The gear case of a small robot's left wheel is an open tub that needs a lid, and that lid also carries the wheel's outer bearing. Take the axle as origin, x to the rear, y up, and z outward from the motor's face. The tub's rim is at z 19, with 15.2 of radius round the axle, 16.3 round the motor and a wall of 1.7. Three gear shafts stand 14.7, 29.4 and 44.1 from the axle, and the motor 58.8, on a line rising 15 degrees. Their 2 mm pins, 16 long and up to 0.5 longer, end nominally at z 20.6, 18.5 and 17; the gears end at 18.1, 14.1 and 10.1. A bush of 8 x 11 x 5 sits on the axle from z 20. Screws of 2.2 mm enter the tub at (−16.5, 12), (19.8, −11.9), (9.2, 19.7) and (71.3, 5.1). The wheel turns outside: tyre and rim from z 22 beyond a radius of 26.8, a collar of 16 bore, and a hub face at z 25.3. It carries up to 7 N. Grease must stay in and hair out. 100,000 a year.

Between rim and tyre there are 3 mm, so the plate is 2 thick and leaves 1. I mould it in ABS with the tub's outline. A lip 1.2 deep fits inside the tub's wall with 0.15 of play; it laps the joint against leaking grease, and leaves the centring to the pins.

Three posts reach down to 0.2 above each gear and hold the free ends of the pins in blind holes of 2.06. With only 0.03 of play to each side, the pins also centre the cover. Each hole is 0.7 deeper than its pin needs, since pins vary in length. The first one would break through the plate, so a small boss closes it outside.

The bush is pressed into a 15 mm boss, in a bore 0.06 under its size with a tapered mouth, and lands on a ledge at z 20. The boss ends at z 25, just short of the wheel's hub, which keeps the bush from creeping out, and it stands inside the wheel's collar, so hair has a winding way to the shaft.

CAD program (build123d, mm):

```python
"""Left wheel cover."""

from math import cos, radians, sin, tan
from build123d import *

DRAFT = 0.6
CLEAR_22 = 2.4
PIN_SLIP = 2.06
PIN_ROOM = 0.7  # end room of a captive pin, which ISO 2338 allows to be 0.5 longer
LEAD_IN = 0.4
FLOOR_Z = 14.0
WHEEL_D = 65.0
AXLE_Z = WHEEL_D / 2
WHEEL_MODULE = 0.6
WHEEL_PINION = 12
WHEEL_GEAR = 37
WHEEL_STEP = WHEEL_MODULE * (WHEEL_PINION + WHEEL_GEAR) / 2
TRAIN_TILT = 15
CASE_R, CASE_MOTOR_R, CASE_H, COVER_T = 15.2, 16.3, 19.0, 2.0
GEAR_Z = {3: 2.6, 2: 6.6, 1: 10.6, 0: 14.4}  # underside of each gear, by its shaft counted from the axle
GEAR_PIN_Z = {3: 1.0, 2: 2.5, 1: 4.6, 0: 5.0}
CLUSTER_H, GEAR_PIN_L = 7.5, 16.0
PIVOT = (44.0, -12.0)
ARM_DROP = 25
NOSE_X = -21.0
EAR_D = 5.4
BUSH, BUSH_Z = (8.0, 11.0, 5.0), 20.0


def turned_by(point, angle, about=(0, 0)):
    """A point of the plane, turned about another."""
    x, y, a = point[0] - about[0], point[1] - about[1], radians(angle)
    return (about[0] + x * cos(a) - y * sin(a), about[1] + x * sin(a) + y * cos(a))


def lean(height, angle=DRAFT):
    return height * tan(radians(angle))


SHAFTS = [turned_by((k * WHEEL_STEP, 0), TRAIN_TILT) for k in range(5)]  # axle, three clusters, motor
NOSE = turned_by((NOSE_X, FLOOR_Z - AXLE_Z + EAR_D / 2), -ARM_DROP, PIVOT)  # the gear case swings about PIVOT as the wheel's suspension arm; this ear stops it on the robot's chassis floor when the wheel hangs lowest
CASE_EARS = [NOSE, *(turned_by(p, TRAIN_TILT) for p in ((16, -16.6), (14, 16.6), turned_by((4 * WHEEL_STEP + 17.7, 0), -50, (4 * WHEEL_STEP, 0))))]


class Pad(BasePartObject):
    """A sketch, extruded with draft."""

    def __init__(self, sketch, z0, z1, draft=DRAFT, mode=Mode.ADD):
        solids = [Solid.extrude(face.moved(Pos(0, 0, z0)), (0, 0, z1 - z0)) for face in sketch.faces()]
        if draft:
            root = Plane((0, 0, z0), z_dir=(0, 0, z1 - z0))
            solids = [s.draft([f for f in s.faces() if abs(f.normal_at().Z) < 0.5], root, draft) for s in solids]
        super().__init__(Compound(solids), mode=mode)


class Post(BasePartObject):
    """A round boss, pin or hole."""

    def __init__(self, d, z0, z1, draft=DRAFT, mode=Mode.ADD):
        root, height = Plane((0, 0, z0), x_dir=(1, 0, 0), z_dir=(0, 0, z1 - z0)), abs(z1 - z0)
        solid = Solid.make_cone(d / 2, d / 2 - lean(height, draft), height, root) if draft else Solid.make_cylinder(d / 2, height, root)
        super().__init__(solid, mode=mode)


class Bore(Post):
    """A plain hole, left by a straight core pin."""

    def __init__(self, d, z0, z1):
        super().__init__(d, z0, z1, 0, Mode.SUBTRACT)


class Seat(BasePartObject):
    """A plain hole with a lead-in at its mouth, z0."""

    def __init__(self, d, z0, z1, lead=LEAD_IN):
        section = [(0, z0), (d / 2 + lead, z0), (d / 2, z0 + (lead if z1 > z0 else -lead)), (d / 2, z1), (0, z1)]
        super().__init__(Solid.revolve(Plane.XZ * outline(section).face(), 360, Axis.Z), mode=Mode.SUBTRACT)


def outline(points):
    with BuildSketch() as sketch:
        Polygon(*[p[:2] for p in points], align=None)
        for x, y, r in (p for p in points if len(p) > 2):
            fillet(sketch.vertices().sort_by_distance((x, y, 0))[0], r)
    return sketch.sketch


def bar(a, b, width):
    """A web with round ends from a to b."""
    with BuildSketch() as sketch:
        SlotCenterPoint(((a[0] + b[0]) / 2, (a[1] + b[1]) / 2), b, width)
    return sketch.sketch


def wheel_case_outline(inset):
    with BuildSketch() as sketch:
        add(bar(SHAFTS[0], SHAFTS[4], 2 * (CASE_R - inset)))
        with Locations(SHAFTS[4]):
            Circle(CASE_MOTOR_R - inset)
    return sketch.sketch


top = CASE_H + COVER_T
with BuildPart() as cover:
    with BuildSketch(Plane.XY.offset(CASE_H)):
        add(wheel_case_outline(0))
        add(bar(NOSE, (-11, 7), 2.4))
        with Locations(*CASE_EARS):
            Circle(EAR_D / 2 - 0.1)
    extrude(amount=COVER_T)
    Pad(wheel_case_outline(1.85), CASE_H, CASE_H - 1.2, 5)
    Pad(wheel_case_outline(3.05), CASE_H, CASE_H - 1.2, 0, Mode.SUBTRACT)
    with Locations(SHAFTS[1]):
        Post(5.2, top, top + 1.5)  # closes the hole of the highest pin
    for k in (1, 2, 3):
        with Locations(SHAFTS[k]):
            Post(5.2, CASE_H, GEAR_Z[k] + CLUSTER_H + 0.2)
            Seat(PIN_SLIP, GEAR_Z[k] + CLUSTER_H + 0.2, GEAR_PIN_Z[k] + GEAR_PIN_L + PIN_ROOM, 0.5)
    Post(BUSH[1] + 4, top, BUSH_Z + BUSH[2])
    Bore(BUSH[1] - 0.06, BUSH_Z, BUSH_Z + BUSH[2])  # the wheel hub shuts the bush in
    Post(BUSH[1] + 0.4, BUSH_Z + BUSH[2], BUSH_Z + 2.9, 6, Mode.SUBTRACT)
    Seat(BUSH[0] + 0.6, CASE_H, BUSH_Z)
    with Locations(*CASE_EARS):
        Bore(CLEAR_22, CASE_H, top)

result = cover.part
```
